The start button of a motor starter pushes on a small bought contact block. We need the support that holds this block above the zinc-plated steel mounting plate, 20,000 a year.

Datum: the button's axis at the plate's front face; x right, y up, z off the plate, in mm.

- Contact block: its underside at z 95.5. Two M3 screws at x ±10.5, y 0 reach 3.2 below that face.
- Plate: free for a foot between x 17 and 38, y −12 to 12.
- Contactor: fills everything left of x −17, and below z 56 reaches x −1.
- Relay: fills the space below y −10, as far right as x 16 and up to z 92.5.
- Control wires run up on the right and need tying between z 50 and 90.

A gloved finger presses with up to 25 N along the axis. The contact works over 4 mm, so the support should give less than 0.3 mm. It sits inside a sealed enclosure and must be earthed through the plate.

The block sits 95.5 mm above a plate whose only free spot is to the right, so the support is a Z: a shelf, an upright and a foot turned outward. A foot turned inward would lie under the shelf, where spot-welding electrodes could hardly reach it.

It is stamped and bent from 2.5 mm DC01, 24 mm wide, and zinc plated after welding. The welds also earth it.

The upright stands 20.5 mm from the axis and clears the relay by 3.2 mm. At its tie holes 25 N causes 25 × 20.5 / (20 × 2.5² / 6) = 25 MPa, which is low for this steel. Bending of the upright lowers the block by 25 × 20.5² × 93 / (210,000 × 31) = 0.15 mm.

The M3 threads run through collars extruded 0.7 mm downward, for 3.2 mm of thread. The nearer collar ends 4 mm before the bend, which would distort it. Four 4 mm holes in the upright, 10 mm apart, take cable ties.

CAD program (CadQuery, mm):

```python
"""Start bracket."""

import cadquery as cq

SHEET = 1
FLOOR_Z = 4
BAND_H = 2
PLATE_T, STUD_Z = 2.5, FLOOR_Z + BAND_H + SHEET
PLATE_Z = STUD_Z + PLATE_T
BRACKET_TAP = (3, 0.7)
BLOCK_Z = 105
BLOCK_SCREWS = [(-10.5, 0), (10.5, 0)]
BRACKET_W, BRACKET_X, BEND_R = 24, (-15.5, 20.5, 36), 2  # shelf's end, web, foot's end
TIE_HOLE, TIE_LEVELS = 4, (54, 64, 74, 84)  # for cable ties, from the mounting plate


def bent_strip(shelf, web, foot, height, thickness, radius, width):
    """Strip bent from a shelf at the top, down a web, to a foot at the bottom."""
    left, right = web - thickness / 2, web + thickness / 2
    near = cq.selectors.NearestToPointSelector
    return (
        cq.Workplane("XZ")
        .polyline([
            (shelf, height), (right, height), (right, thickness), (foot, thickness),
            (foot, 0), (left, 0), (left, height - thickness), (shelf, height - thickness),
        ])
        .close()
        .extrude(width / 2, both=True)
        .edges(near((left, 0, height - thickness)) + near((right, 0, thickness)))
        .fillet(radius)
        .edges(near((right, 0, height)) + near((left, 0, 0)))
        .fillet(radius + thickness)
    )


def tapped(body, tap, thickness, z, at):
    """Threads in collars that are extruded downward from the sheet's face at z."""
    d, height = tap
    collars = cq.Workplane("XY", origin=(0, 0, z)).pushPoints(at).circle((d + thickness) / 2).extrude(-height)
    holes = (
        cq.Workplane("XY", origin=(0, 0, z - height))
        .pushPoints(at)
        .circle(d / 2)
        .extrude(height + thickness)
    )
    return body.union(collars).cut(holes)


(shelf, web, foot), top = BRACKET_X, BLOCK_Z - PLATE_Z
bracket = bent_strip(shelf, web, foot, top, PLATE_T, BEND_R, BRACKET_W)
bracket = tapped(bracket, BRACKET_TAP, PLATE_T, top - PLATE_T, BLOCK_SCREWS)
tie_holes = (
    cq.Workplane("YZ", origin=(web, 0, 0))
    .pushPoints([(0, z) for z in TIE_LEVELS])
    .circle(TIE_HOLE / 2)
    .extrude(PLATE_T / 2, both=True)
)

result = bracket.cut(tie_holes)
```
